This housing encloses a motor's holding brake and carries the resolver behind it. Datum: its front joint face; z positive to the rear, y up.

- Front plate: bore 90, 9 deep, sealed; M4 threads on a 77 circle at 45°; dowel at (0, -48.5).
- Four M5 screw heads, 8.5 across and 5 high, stand on the plate at (±49, ±25.5) and must stay reachable.
- Brake: 65 across, 82 over its four ears, which lie at 22.5° and every 90° from there, and end at z -5; the M4 heads on them, 7 across on a 73 circle, end at z -1; its rear end is at z 18.
- Resolver: pilot 48 x 3, flange 52.4, seated at z 27; three M3 on a 61 circle from 30°.
- Cable box behind: three M5 on a 73 circle from 90°, gasket 104 across.
- Earth screw M4 at (-12, -34).
- Motor and brake leads pass in two sleeves, 6.3 across, at 170°, clear of the brake. The motor leads come with their plug on, 28 x 16 over its ears and latch and 26 long, which must pass through the housing.
- Dust and splashes. 3,000 a year.

Everything here is a cover with two concentric fits, so it is cast in A356 in a metal die and turned at both ends. The room is 84 across at its mouth, tapers by 2° for release, and clears the brake's ears. Its floor is at z 19.5, 1.5 behind the brake.

The end wall is 7.5 thick. That gives thread for the box, clamp and earth screws, and depth for the resolver's pilot bore. Four M4 screws run the full length through columns 9 across, with their heads sunk 4.5 so that nothing stands up under the box.

Outside, four flutes of 14.5 leave the M5 heads open to a key. The leads get a slot 13 wide that runs from the resolver's bore out to 40.5 from the shaft. Its outer corners, R3.2, each cradle one sleeve beyond the brake's rim. An O-ring groove in the spigot seals the front joint.

The part in build123d (millimetres):

```python
"""Rear housing."""

from functools import cache
from math import cos, hypot, radians, sin, tan
from build123d import *

CLEAR = {3: 3.4, 4: 4.5, 5: 5.5, 8: 9}
LEAD_IN = 0.5
SPIGOT_PLAY = 0.06
GROOVE_W = 2
GROOVE_DEPTH = 1.2
DOWEL_D = 3
DOWEL_DEPTH = 4
TIE_W = 98
TIE_H = 51
REAR_X = 98
REAR_SPIGOT_D, REAR_SPIGOT_L = 90, 6
REAR_DOWEL = (0, -48.5)
LEAD_ANGLE, LEAD_CORNER = 170, 3.2
LEAD_SLOT = (16, 40.5, 13)  # in the rear housing: the plug passes through the resolver's bore, and its leads are laid aside in here
REAR_D, REAR_END_X, FLUTE_D, FLUTE_EDGE = 104, 125, 14.5, 1
REAR_ROOM_D, REAR_WALL = 82, 7.5
REAR_CIRCLE, REAR_BOSS_D, REAR_SINK_D, REAR_SINK = 77, 9, 8, 4.5  # four M4
EARTH = (-12, -34)
RESOLVER_D = 48
CLAMP_CIRCLE = 61
BOX_DRAFT = 2
BOX_CIRCLE = 73
TIES = [(i * TIE_W / 2, j * TIE_H / 2) for i in (-1, 1) for j in (-1, 1)]
BASE = (Align.CENTER, Align.CENTER, Align.MIN)


def polar(radius, angle):
    return radius * cos(radians(angle)), radius * sin(radians(angle))


def circle_of(diameter, count, first):
    return [polar(diameter / 2, first + k * 360 / count) for k in range(count)]


REAR_SCREWS = circle_of(REAR_CIRCLE, 4, 45)
BOX_SCREWS = circle_of(BOX_CIRCLE, 3, 90)
CLAMPS = circle_of(CLAMP_CIRCLE, 3, 30)


def lead_way(inner, outer, width):
    with BuildSketch() as way:
        with Locations(polar((inner + outer) / 2, LEAD_ANGLE)):
            RectangleRounded(outer - inner, width, LEAD_CORNER, rotation=LEAD_ANGLE)
    return way.sketch


def level(z):
    return Plane.XY.offset(z)


def half_section(points):
    """A half section to revolve about Z. Points are (diameter, z) or (diameter, z, corner radius)."""
    with BuildSketch(Plane.XZ) as section:
        Polygon(*[(p[0] / 2, p[1]) for p in points], align=None)
        for d, z, radius in (p for p in points if len(p) == 3):
            fillet(section.vertices().sort_by_distance((d / 2, z, 0))[0], radius)
    return section.sketch


def drilling(d, depth, thread=None, thread_depth=0):
    """What a drill takes out below z = 0, with its point; a thread is plain, at its major diameter."""
    mouth = [(thread, 0), (thread, -thread_depth), (d, -thread_depth)] if thread else [(d, 0)]
    with BuildPart() as hole:
        revolve(half_section([(0, 0), *mouth, (d, -depth), (0, -depth - d / 2 * tan(radians(20)))]), Axis.Z)
    return hole.part


def spigot_section(d, z, length):
    """A spigot that points to -Z from the face at z, with its lead-in and O-ring groove, from its tip to the face."""
    fit, floor, mid = d - SPIGOT_PLAY, d - 2 * GROOVE_DEPTH, z - length / 2
    return [(fit - 2 * LEAD_IN, z - length), (fit, z - length + LEAD_IN), (fit, mid - GROOVE_W / 2), (floor, mid - GROOVE_W / 2),
            (floor, mid + GROOVE_W / 2), (fit, mid + GROOVE_W / 2), (fit, z)]


def rear_body(front=0, back=REAR_END_X - REAR_X):
    """The rear housing's outside as cast, with a flute behind each of the plate's M5 heads."""
    lean = tan(radians(1))
    with BuildPart() as body:
        with Locations((0, 0, front)):
            Cone(REAR_D / 2 - front * lean, REAR_D / 2 - back * lean, back - front, align=BASE)
        with Locations(*[(x, y, front) for x, y in TIES]):
            Cone(FLUTE_D / 2 + front * lean, FLUTE_D / 2 + back * lean, back - front, align=BASE, mode=Mode.SUBTRACT)
        fillet(body.edges().filter_by(lambda e: e.bounding_box().size.Z > 1 and abs(e.center().Y) > 1 and hypot(e.center().X, e.center().Y) > REAR_D / 2 - 1), FLUTE_EDGE)
    return body.part


def rear_room(mouth=-REAR_SPIGOT_L):
    """The cored room for the brake, with a column for each screw."""
    lean, floor = tan(radians(BOX_DRAFT)), REAR_END_X - REAR_X - REAR_WALL
    grow = (-REAR_SPIGOT_L - mouth) * lean
    with BuildPart() as room:
        with BuildSketch(level(mouth)) as outline:
            Circle(REAR_ROOM_D / 2 + 1 + grow)
            with Locations(*REAR_SCREWS):
                Circle(REAR_BOSS_D / 2 - grow, mode=Mode.SUBTRACT)
            fillet(outline.vertices().filter_by(lambda v: abs(v.Y) > 1 and hypot(v.X, v.Y) > REAR_ROOM_D / 2), 3 + grow)
        extrude(amount=floor - mouth, taper=BOX_DRAFT)
        fillet(room.faces().sort_by(Axis.Z)[-1].edges(), 1)
    return room.part


def resolver_bore():
    back = REAR_END_X - REAR_X
    return [(RESOLVER_D + 2 * LEAD_IN, back), (RESOLVER_D, back - LEAD_IN), (RESOLVER_D, back - REAR_WALL)]


@cache
def make_rear_housing():
    back = REAR_END_X - REAR_X
    with BuildPart() as housing:
        add(rear_body())
        revolve(half_section([(0, -REAR_SPIGOT_L), *spigot_section(REAR_SPIGOT_D, 0, REAR_SPIGOT_L), (0, 0)]), Axis.Z)
        add(rear_room(), mode=Mode.SUBTRACT)
        revolve(half_section([(0, back), *resolver_bore(), (0, back - REAR_WALL)]), Axis.Z, mode=Mode.SUBTRACT)
        with Locations(*[(x, y, back) for x, y in REAR_SCREWS]):
            CounterBoreHole(CLEAR[4] / 2, REAR_SINK_D / 2, REAR_SINK)
        for d, places in ((5, BOX_SCREWS), (3, CLAMPS), (4, [EARTH])):
            with Locations(*[(x, y, back - REAR_WALL - 2) for x, y in places]):
                Cylinder(d / 2, REAR_WALL + 2, align=BASE, mode=Mode.SUBTRACT)
        extrude(level(back) * lead_way(*LEAD_SLOT), amount=-REAR_WALL - 1.5, mode=Mode.SUBTRACT)
        with Locations(Location((*REAR_DOWEL, 0), (180, 0, 0))):
            add(drilling(DOWEL_D + 0.1, DOWEL_DEPTH + 1), mode=Mode.SUBTRACT)
    return housing.part


result = make_rear_housing()
```
